In the suspension of a small cargo carrier, a coil spring presses a lever down to give the drive wheel more grip. This part is the fixed upper seat of that spring.

Datum: the spring's vertical axis.
- The spring is 21 mm outside and 17 mm inside. It pushes up with 53 N at rest and about 90 N at the end of its travel.
- An M10 cap screw, fitted from below, centres the spring on its 16 mm head.
- The only support is the flat rear face of a steel post, 27 mm ahead of the axis. The post spans 6 to 36 mm outboard of the axis and has 6 mm corner radii.
- Left and right sides of the carrier are mirror images.
- 400 a year, for dry indoor use.

The seat is a short shelf off the post, so a flat plate of S235, laser cut and welded on, does the job without a bend.

It is 6 mm thick, mainly for the thread: an M10 tapped straight through gets four turns, and no nut is needed above. Bending is small. The post's flat is 18 mm wide, so 90 N x 27 mm over 18 x 6² / 6 gives about 22 MPa. The spring's axis also lies 21 mm inboard of the middle of that flat, and the twist of 90 N x 21 mm adds about 11 MPa of shear. Together they come to about 29 MPa, against a yield of 235 MPa.

In plan it is 42 x 47 mm. It reaches 15 mm behind and inboard of the axis, which covers the spring's 10.5 mm radius. Outboard it stops at 32 mm, 4 mm short of the post's edge. The two free rear corners are rounded 6 mm.

The plate is the same from both faces, so it is turned over for the other side and one cutting file serves both.

CAD program (FreeCAD, mm):

```python
"""Spring seat. Welded to the back of the front upright; the spring's axis is the origin."""

import FreeCAD as App
import Part
from FreeCAD import Vector

TUBE = 30
TUBE_R = 4
RAIL_Y = 225
UPRIGHT_X = 110
ROCKER_Y = 204
SPRING_X = 68
SEAT_T = 6
SEAT_EDGE = 15


reach, wide = UPRIGHT_X - TUBE / 2 - SPRING_X, RAIL_Y + TUBE / 2 - TUBE_R - ROCKER_Y
seat = Part.makeBox(SEAT_EDGE + reach, SEAT_EDGE + wide, SEAT_T, Vector(-SEAT_EDGE, -SEAT_EDGE, 0))
corners = [
    e for e in seat.Edges
    if abs(e.CenterOfMass.x + SEAT_EDGE) < 0.01 and abs(e.CenterOfMass.z - SEAT_T / 2) < 0.01
]
seat = seat.makeFillet(SEAT_T, corners)
seat = seat.cut(Part.makeCylinder(10 / 2, SEAT_T + 2, Vector(0, 0, -1)))

result = seat
Part.show(result)
```
